- Joins a padded thigh cuff to the metal plate on the inner side of an exoskeleton's right thigh, and carries the dial that tightens the cuff.
- Datum: an M3 button-head screw in the plate's face; x down the leg, y backward.
- Four M4 screws pass through into the thigh, at x = -32, y = ±17.5 and x = 38, y = ±14.5. The lower two pull with about 1 kN each. Each has a steel sleeve 6.5 mm across and 4 mm long, with a head 9 × 1 mm.
- The cuff is a cone, radius 75 mm at x = -48 and 57 mm at x = 46. Its outermost line is at y = 14, 6.6 mm from the plate.
- Two M4 screws clamp the cuff at x = -18, 40 mm apart round it.
- The dial's base is 19 mm across with a 10 mm stub, 66° forward of the outermost line, at x = 2.
- Outdoors, against trousers; 120 a year.

The part must meet a flat plate on one side and a cone on the other, with a dial seat at an angle. Printing PA12 makes that in one piece, with no mould to pay for at 120 a year.

A frame of 2 mm walls stands on the plate, with round posts at the screws, and is cut off to the cone. A 2 mm wing follows the cuff from 84° forward to 26° back and carries a 19 mm seat for the dial, with a hole for its stub.

Plastic would creep under 1 kN, so the steel sleeves take that force. Their holes are 6.8 mm, with 9.6 mm recesses for the heads, which hold down a 3 mm floor. The cuff's screws go into heat-set inserts in 5.6 mm holes, since they are undone whenever a cuff is changed. A 9 mm opening clears the M3 head.

The model, in CadQuery:

```python
"""Right thigh saddle. x runs down the leg, y forward and z outward; the M3 screw's seat in the plate's face is at (276, 0, -12.14)."""

import math
import cadquery as cq

SIDES = (-1, 1)
THIGH = 428
END_PLAY = 0.1
INSERT_D, INSERT_HOLE, BOSS_D = 5.6, 9.2, 12  # the hole and boss of a brass heat-set insert M4
INSERT_L = 8.1
HEAD_ROOM = 9  # round the M3 screw's button head
BAR_T = 18
LOCK_AT = 152
SHELL_EAR = (-32, 17.5)
MOUTH_EAR = (38, 14.5)
COVER_T = 3.04
CUFF_Z = -18.7
SADDLE_T = 2
SADDLE_SEAT = 4
SLEEVE_D, SLEEVE_HEAD, SLEEVE_PLAY = 6.5, (9, 1), 0.3  # a steel sleeve takes the force of each M4 screw in the plate through the saddle
THIGH_CUFF = dict(middle=14, radii=((228, 75), (322, 57)), top=(194, 263), bottom=(330, 317), saddle=(-84, 26), reel=(-66, 278),
                  wing=(228, 322), screws=258)
CUFF_SCREW_PITCH = 40
REEL_D = 19
REEL_STUB = 10
REEL_SEAT = 1.5
SLIDE_Z = BAR_T / 2 + END_PLAY
COVER_Z = -SLIDE_Z - COVER_T
THIGH_LOCK = THIGH - LOCK_AT
EARS = [(x, side * y) for x, y in (SHELL_EAR, MOUTH_EAR) for side in SIDES]


def polar(r, angle):
    return r * math.cos(math.radians(angle)), r * math.sin(math.radians(angle))


def between(rows, x):
    """The row at x, on curves through the given rows that never overshoot them; straight on beyond the ends."""
    k = min(max(sum(r[0] <= x for r in rows) - 1, 0), len(rows) - 2)
    rate = lambda i: [(v - u) / (rows[i + 1][0] - rows[i][0]) for u, v in zip(rows[i], rows[i + 1])]
    slope = lambda i: [2 * p * q / (p + q) if p * q > 0 else 0 for p, q in zip(rate(max(i - 1, 0)), rate(min(i, len(rows) - 2)))]
    h = rows[k + 1][0] - rows[k][0]
    t = (x - rows[k][0]) / h
    if not 0 <= t <= 1:
        return tuple(u + r * t * h for u, r in zip(rows[k], rate(k)))
    return tuple((1 + 2 * t) * (1 - t) ** 2 * a + t * (1 - t) ** 2 * h * p + t * t * (3 - 2 * t) * b + t * t * (t - 1) * h * q
                 for a, b, p, q in zip(rows[k], rows[k + 1], slope(k), slope(k + 1)))


def steps(start, end, count):
    return [start + (end - start) * k / count for k in range(count + 1)]


def band(folds, thickness):
    """Cloth or a thin wall through its straight fold lines (one end, other end, normal), so that it unrolls flat."""
    return cq.Solid.makeLoft([cq.Wire.makePolygon([a, b, b + n * thickness, a + n * thickness], close=True) for a, b, n in folds])


def on_cuff(cuff, angle, x, over=0):
    """A point of the left cuff's outside, or so much over it, and the normal there. The cone's outermost line runs parallel to the plate."""
    (x0, r0), (x1, r1) = cuff["radii"]
    taper = (r1 - r0) / (x1 - x0)
    radius, (out, back) = r0 + taper * (x - x0), polar(1, angle)
    normal = cq.Vector(taper * (out - 1), back, out).normalized()
    return cq.Vector(x, cuff["middle"] + radius * back, CUFF_Z + radius * (out - 1)) + normal * over, normal


def cuff_place(cuff, angle, x, over=0):
    """z points away from the leg, and x down it."""
    (point, normal), (lower, _) = on_cuff(cuff, angle, x, over), on_cuff(cuff, angle, x + 1, over)
    return cq.Plane(origin=point, xDir=lower - point, normal=normal)


def cuff_edge(cuff, edge, angle):
    outer, inner = cuff[edge]
    return inner + (outer - inner) * (1 + polar(1, angle)[0]) / 2


def cuff_angle(cuff, length):
    """Half the angle of a length round the cuff at its screws."""
    return math.degrees(length / 2 / between(cuff["radii"], cuff["screws"])[1])


def cuff_screws(cuff, over=0):
    return [cuff_place(cuff, way * cuff_angle(cuff, CUFF_SCREW_PITCH), cuff["screws"], over) for way in SIDES]


def cuff_saddle(cuff, lock):
    """A frame with posts on the metal plate, and a wing round the cuff that carries the dial."""
    first, last = cuff["saddle"]
    span = lambda a: (max(cuff["wing"][0], cuff_edge(cuff, "top", a) + 7), min(cuff["wing"][1], cuff_edge(cuff, "bottom", a) - 1))
    ends = [[between([(a, span(a)[k]) for a in steps(first, last, 4)], angle)[1] for k in (0, 1)] for angle in steps(first, last, 16)]
    folds = [(on_cuff(cuff, a, top)[0], *on_cuff(cuff, a, bottom)) for a, (top, bottom) in zip(steps(first, last, 16), ends)]
    ears = [(lock + x, y) for x, y in EARS]
    inserts = [(place.origin.x, place.origin.y) for place in cuff_screws(cuff, INSERT_L / 2)]
    xs = [x for x, y in ears]
    length = max(xs) - min(xs)

    pad = (
        cq.Workplane("XY", origin=((min(xs) + max(xs)) / 2, 0, COVER_Z))
        .rect(length, 2 * MOUTH_EAR[1] + SADDLE_T)
        .rect(length - 2 * SADDLE_T, 2 * MOUTH_EAR[1] - SADDLE_T)
        .extrude(-25)
    )
    plate_face = cq.Workplane("XY", origin=(0, 0, COVER_Z))
    pad = pad.union(plate_face.pushPoints(ears).circle(BOSS_D / 2 + 0.5).extrude(-25))
    pad = pad.union(plate_face.pushPoints(inserts).circle(BOSS_D / 2 + 1).extrude(-25))
    rings = [
        cq.Workplane(cq.Plane((x, cuff["middle"], CUFF_Z - r), (0, 0, -1), (1, 0, 0))).circle(r + 1).val()
        for x, r in (between(cuff["radii"], x) for x in (min(xs) - 20, max(xs) + 20))
    ]
    pad = pad.cut(cq.Workplane(obj=cq.Solid.makeLoft(rings, True)))

    saddle = cq.Workplane(obj=band(folds, SADDLE_T)).union(pad)

    reel = cuff_place(cuff, *cuff["reel"], SADDLE_T + REEL_SEAT)
    saddle = saddle.union(cq.Workplane(reel).circle(REEL_D / 2).extrude(-(SADDLE_T + REEL_SEAT - 0.5)))
    saddle = saddle.cut(cq.Workplane(reel).circle(REEL_STUB / 2).extrude(-5))

    sleeves = cq.Workplane("XY", origin=(0, 0, COVER_Z - SADDLE_SEAT + SLEEVE_HEAD[1])).pushPoints(ears)
    saddle = saddle.cut(sleeves.circle(SLEEVE_HEAD[0] / 2 + SLEEVE_PLAY).extrude(-20))
    sleeves = cq.Workplane("XY", origin=(0, 0, COVER_Z - SADDLE_SEAT + SLEEVE_HEAD[1])).pushPoints(ears)
    saddle = saddle.cut(sleeves.circle((SLEEVE_D + SLEEVE_PLAY) / 2).extrude(10))

    saddle = saddle.cut(cq.Workplane("XY", origin=(lock, 0, COVER_Z)).circle(HEAD_ROOM / 2).extrude(-15))  # over the M3 screw

    for place in cuff_screws(cuff, -1):
        saddle = saddle.cut(cq.Workplane(place).circle(INSERT_D / 2).extrude(2 * INSERT_HOLE))
    return saddle


def make_left_thigh_saddle():
    return cuff_saddle(THIGH_CUFF, THIGH_LOCK)


result = make_left_thigh_saddle().mirror("XZ")
```
